This housing holds the springs that help to lift a robot's arm, and it swings on a cross axis between two cheeks 400 mm apart. Lengths count forward from that axis. On each side a roller bearing, 80 mm outside and 28 wide, sits in the housing with its outer face 196 mm from the middle. At 510 mm a front cap with a 331.9 mm spigot, 6 mm long, is held by eight M10 screws on a 350 mm circle; the springs push it forward with up to 50 kN. They are 314 mm across. Their rear seat, 310 across and 38 thick, works with its front face between -235 and +112. Before the arm is attached, the housing must catch the seat at -344, where the springs push with only 2.5 kN, and let it be pushed forward again. A 30 mm rod with a 46 mm nut sticks out 70 mm behind that face. Once the arm is attached, a cover 184 mm across and 6 thick closes the rear at -402, held by two M6 screws on a 148 mm circle. 1,500 a year.

It is a long can with two bearing bosses, which suits ductile iron, sand cast lying round one core. The joint, the pivot bosses and the threads are machined.

The can is 372 mm outside with 12 mm walls. The 50 kN pull between cap and pivots gives only 50,000 / (π x 360 x 12) = 4 MPa, so casting sets the wall. It grows to 23 mm at the pivots, behind the bearing bosses, and at the mouth, where the M10 threads need metal. There the bore is 326 mm, which leaves the springs 6 mm a side.

The rear wall's inner face lies at -382 mm and catches the 38 mm seat at -344. A 110 mm hole in it lets the rod's end and nut through. Four M12 threads round the hole take jacking screws, which push the seat forward to meet the arm.

The bearing seats are bored slightly tight, for outer rings that stay put. Four bosses on top take M12 eye bolts. A standard eye bolt's shank is 20.5 mm long, and in 18 mm of thread its collar would stand off the boss: the threads are 24 mm deep, which leaves 11 mm of iron under the drill's point. The bosses lie in two pairs, 70 mm to either side of the middle. Hung from the pair on one side alone, the can would roll about 16 degrees, span 411 mm and not drop between the cheeks. Hung from all four it doesn't roll, and its 392 mm over the pivot bosses pass with 4 mm a side.

CAD program (build123d, mm):

```python
"""Balancer housing."""

import math
from collections import namedtuple
from functools import cache
from build123d import *

MILLED_PLAY = 0.2
LEAD_IN = 0.5
RING_LEAD_IN, RING_LEAD_ANGLE = 1, 30  # where an O-ring slides into a bore
REAMING_STOCK = 0.1
PITCH = {3: 0.5, 4: 0.7, 5: 0.8, 6: 1, 8: 1.25, 10: 1.5, 12: 1.75, 16: 2, 20: 2.5}
WAYS = {"+X": (1, 0, 0), "-X": (-1, 0, 0), "+Y": (0, 1, 0), "-Y": (0, -1, 0), "+Z": (0, 0, 1), "-Z": (0, 0, -1)}
Holes = namedtuple("Holes", "name way level spots d depth kind pitch turn", defaults=("through", None, 0))
Seat = namedtuple("Seat", "name way level spot d depth sealed", defaults=(False,))
CENTRE = (0, 0)


def m7(d):
    """A bore in which a bearing's outer ring is tight."""
    return round(d - 0.0016 * math.sqrt(d), 3)


def milled(d):
    """A large pilot bore that centres no gear, with room for the mill's scatter."""
    return d + MILLED_PLAY


def polar(radius, angle, about=CENTRE):
    return (about[0] + radius * math.cos(math.radians(angle)), about[1] + radius * math.sin(math.radians(angle)))


def evenly(count, first=0.0):
    return tuple(first + 360 * k / count for k in range(count))


def ring(radius, angles, about=CENTRE):
    return tuple(polar(radius, angle, about) for angle in angles)


CAN_D = 372
CAN_WALL = 12
CAN_REAR = -402
CAN_JOINT = 510
CAN_END_T = 20
CAN_SPIGOT_D = 326
CAN_PILOT_D = 332
TRUNNION_Y = 196
TRUNNION_D = 140
PIVOT_BEARING_W = 28
LIFT_BOSSES, LIFT_BOSS_Z = ((-175, 70), (435, 70), (-175, -70), (435, -70)), 204  # on both sides, so that the can hangs without rolling
CAN_SEATS = (Seat("front cap spigot", "+X", CAN_JOINT, CENTRE, milled(CAN_PILOT_D), 8),
             *(seat for way, side in (("+Y", 1), ("-Y", -1)) for seat in (
                 Seat("pivot bearing", way, side * TRUNNION_Y, CENTRE, m7(80), PIVOT_BEARING_W),
                 Seat("pin way", way, side * (TRUNNION_Y - PIVOT_BEARING_W), CENTRE, 66, 12))))
CAN_SCREW_R, CAN_SCREW_ANGLES = 175, evenly(8, 22.5)
CAN_TAPS = Holes("front cap screws", "+X", CAN_JOINT, ring(CAN_SCREW_R, CAN_SCREW_ANGLES), 10, 24, "tapped")
CAN_COVER_TAPS = Holes("rear cover screws", "-X", CAN_REAR, ring(74, (0, 180)), 6, CAN_END_T, "tapped through")
CAN_JACK_TAPS = Holes("jacking screws", "-X", CAN_REAR, ring(76, (60, 120, 240, 300)), 12, CAN_END_T, "tapped through")
CAN_HOLES = (CAN_TAPS, CAN_COVER_TAPS, CAN_JACK_TAPS, Holes("eye bolts", "+Z", LIFT_BOSS_Z, LIFT_BOSSES, 12, 24, "tapped"))  # an eye bolt's shank is 20.5 long
REAR_COVER_D = 184


def point(way, level, spot):
    """The point at that level along the axis, with spot as its other two coordinates."""
    u, v = spot[:2]
    return Vector(*{"X": (level, u, v), "Y": (u, level, v), "Z": (u, v, level)}[way[-1]])


def face_at(way, level=0, spot=CENTRE):
    return Plane(point(way, level, spot), x_dir=(0, 1, 0) if way[-1] == "X" else (1, 0, 0), z_dir=WAYS[way])


def on(way, level=0, spot=CENTRE):
    return face_at(way, level, spot).location


def profile(outline):
    """A sketch through the corners (u, v) or (u, v, radius)."""
    area = sum(a[0] * b[1] - a[1] * b[0] for a, b in zip(outline, (*outline[1:], outline[0])))
    with BuildSketch() as sketch:
        Polygon(*[corner[:2] for corner in (outline if area > 0 else outline[::-1])], align=None)
        for u, v, *radius in outline:
            if radius and radius[0]:
                fillet(sketch.vertices().sort_by_distance((u, v, 0))[0], radius[0])
    return sketch.sketch


def barrel(axis, outline, spot=CENTRE):
    """An outline of (radius, level) corners revolved about an axis through the spot."""
    with BuildPart() as part:
        revolve(Plane.XZ * profile(outline), Axis.Z)
    return part.part.moved(on("+" + axis, 0, spot))


def boss(axis, start, end, d, spot=CENTRE, draft=0.0, edge=0):
    narrow = abs(end - start) * math.tan(math.radians(draft))
    return barrel(axis, ((0, start), (d / 2, start), (d / 2 - narrow, end, edge), (0, end)), spot)


def tap_drill(d, pitch=None):
    return round(d - (pitch or PITCH[d]) + 0.01, 1)


def drill_point(d):
    return d / 2 / math.tan(math.radians(59))


def drilled(*patterns):
    """What drills, taps and reamers take out."""
    cuts = []
    for holes in patterns:
        r, depth = holes.d / 2, holes.depth
        if holes.kind == "tapped":
            core, deep = tap_drill(holes.d, holes.pitch), depth + 3 * (holes.pitch or PITCH[holes.d])
            end = ((r, -depth), (core / 2, -depth), (core / 2, -deep), (0, -deep - drill_point(core)))
        elif holes.kind == "reamed blind":
            end = ((r, -depth), (r - REAMING_STOCK, -depth), (r - REAMING_STOCK, -depth - 1), (0, -depth - 1 - drill_point(holes.d - 2 * REAMING_STOCK)))
        elif holes.kind == "blind":
            end = ((r, -depth), (0, -depth - drill_point(holes.d)))
        else:
            depth += holes.kind != "flat"
            end = ((r, -depth), (0, -depth))
        tool = barrel("Z", ((0, 1), (r, 1), *end))
        cuts += [tool.moved(Rot(0, 0, holes.turn) * on(holes.way, holes.level, spot)) for spot in holes.spots]
    return cuts


def seat_lead_in(seat):
    """Its width, and its angle to the axis."""
    return (RING_LEAD_IN, RING_LEAD_ANGLE) if seat.sealed else (LEAD_IN, 45)


def bored(*seats):
    """Round seats, each with its lead-in."""
    cuts = []
    for seat in seats:
        r, (width, angle) = seat.d / 2, seat_lead_in(seat)
        tool = barrel("Z", ((0, 1), (r + width, 1), (r + width, 0), (r, -width / math.tan(math.radians(angle))), (r, -seat.depth), (0, -seat.depth)))
        cuts.append(tool.moved(on(seat.way, seat.level, seat.spot)))
    return cuts


@cache
def balancer_housing_body():
    with BuildPart() as body:
        add(barrel("X", ((0, CAN_REAR), (REAR_COVER_D / 2 + 4, CAN_REAR), (CAN_D / 2, CAN_REAR + 6, 34), (CAN_D / 2, CAN_JOINT - 3),
                         (CAN_D / 2 - 3, CAN_JOINT), (0, CAN_JOINT))))
        for side in (1, -1):
            add(boss("Y", side * 160, side * TRUNNION_Y, TRUNNION_D, draft=12))
        for spot in LIFT_BOSSES:
            add(boss("Z", 150, LIFT_BOSS_Z, 41, spot, 2, 3))
    return body.part


def balancer_housing_rooms():
    bore, floor = CAN_D / 2 - CAN_WALL, CAN_REAR + CAN_END_T
    return [barrel("X", ((0, CAN_REAR - 80), (55, CAN_REAR - 80), (55, floor), (bore, floor, 26), (bore, -85, 20), (CAN_SPIGOT_D / 2, -50, 20),
                         (CAN_SPIGOT_D / 2, 50, 20), (bore, 85, 20),
                         (bore, CAN_JOINT - 80, 20), (CAN_SPIGOT_D / 2, CAN_JOINT - 45, 20), (CAN_SPIGOT_D / 2, CAN_JOINT + 80),
                         (0, CAN_JOINT + 80)))]


with BuildPart() as part:
    add(balancer_housing_body())
    add(balancer_housing_rooms(), mode=Mode.SUBTRACT)
    add(bored(*CAN_SEATS), mode=Mode.SUBTRACT)
    add(drilled(*CAN_HOLES), mode=Mode.SUBTRACT)

result = part.part
```
